We need something to keep a rover's bogie from turning over. The bogie swings on a pin below a straight arm that slopes down 6.5° toward the rear. Use the pin's axis as datum, x aft along the arm, y square to it.

The arm is 20 mm high and centred at y = 50. A hanger plate, 116 mm long, is screwed to the arm's side through 5.5 mm holes at x = ±15 and ±45, y = 50. Your part goes between arm and hanger, and sets their distance.

In that same gap the bogie's 5 mm side plate must swing freely, with a 1 mm shim at the pin. Its straight top edge is 22 mm from the axis, 52 mm long before its corners are rounded to 3 mm, and horizontal when the bogie is level. Stop it after 18° with the bogie's front wheel up, and after 30° with the rear wheel up. Each stop takes 2 kN. Quantity: four a rover, 160 a year.

The gap has to be the side plate's 5 mm plus the 1 mm shim, so the part is 6 mm thick. That lets it serve as both packing and stop, in the same plane as the edge it has to catch.

A band 116 × 20 mm covers the arm's side and shares the hanger's four screws. From it a tongue reaches down toward the pin. The tongue ends in two flat faces, each 22 mm from the axis, the same distance as the bogie's top edge. Their directions follow from the swing: square to 78.5° and 126.5° from the arm, that is 90 + 6.5 less 18 and plus 30. They meet in a blunt point of 132°.

Because the edge lands flat, about 13 mm of it bears on the 5 mm plate, and 2 kN gives 30 MPa. A round pin would touch along a line and dent it.

Laser-cut 6061-T6 is accurate enough as cut. Deburring finishes it.

The model, in CadQuery:

```python
"""Stop plate. Packs the hanger off the arm. The two faces of its point lie flat on the bogie cheek at the ends of the swing."""

import cadquery as cq
from math import cos, radians, sin

CLEAR = {2.5: 2.7, 3: 3.4, 4: 4.5, 5: 5.5, 6: 6.6, 8: 9}  # clearance holes, ISO 273
PROFILE = 20
HALF_PROFILE = PROFILE / 2
ARM_SLOPE = 6.5  # the rocker's rear arm falls by this angle
HANGER_DROP = 50
BOGIE_SWING = (-18, 30)
CHEEK = 5
BOGIE_CHEEK_TOP = (26, 22)
CHEEK_CORNER = 3
STOP_PLATE = CHEEK + 1
HANGER_BAND = 58
HANGER_SCREWS = (-45, -15, 15, 45)
STOP_REACH = 30


def polar(r, angle, offset=0):
    """The point r along a direction, and offset to its left."""
    c, s = cos(radians(angle)), sin(radians(angle))
    return (r * c - offset * s, r * s + offset * c)


HANGER_HOLES = [(x, HANGER_DROP) for x in HANGER_SCREWS]

h, under = BOGIE_CHEEK_TOP[1], HANGER_DROP - HALF_PROFILE
fore, aft = (90 + ARM_SLOPE + swing for swing in BOGIE_SWING)
point = polar(h / cos(radians(aft - fore) / 2), (fore + aft) / 2)
fore_end = (-STOP_REACH, (h + STOP_REACH * cos(radians(fore))) / sin(radians(fore)))
aft_end = ((h - under * sin(radians(aft))) / cos(radians(aft)), under)

plate = (
    cq.Workplane("XY")
    .polyline([(-HANGER_BAND, under + PROFILE), (-HANGER_BAND, under), (-STOP_REACH, under), fore_end, point, aft_end,
               (HANGER_BAND, under), (HANGER_BAND, under + PROFILE)])
    .close()
    .extrude(STOP_PLATE)
    .edges("|Z")
    .fillet(CHEEK_CORNER)
    .faces(">Z")
    .workplane(origin=(0, 0, 0))
    .pushPoints(HANGER_HOLES)
    .hole(CLEAR[5])
)

result = plate
```
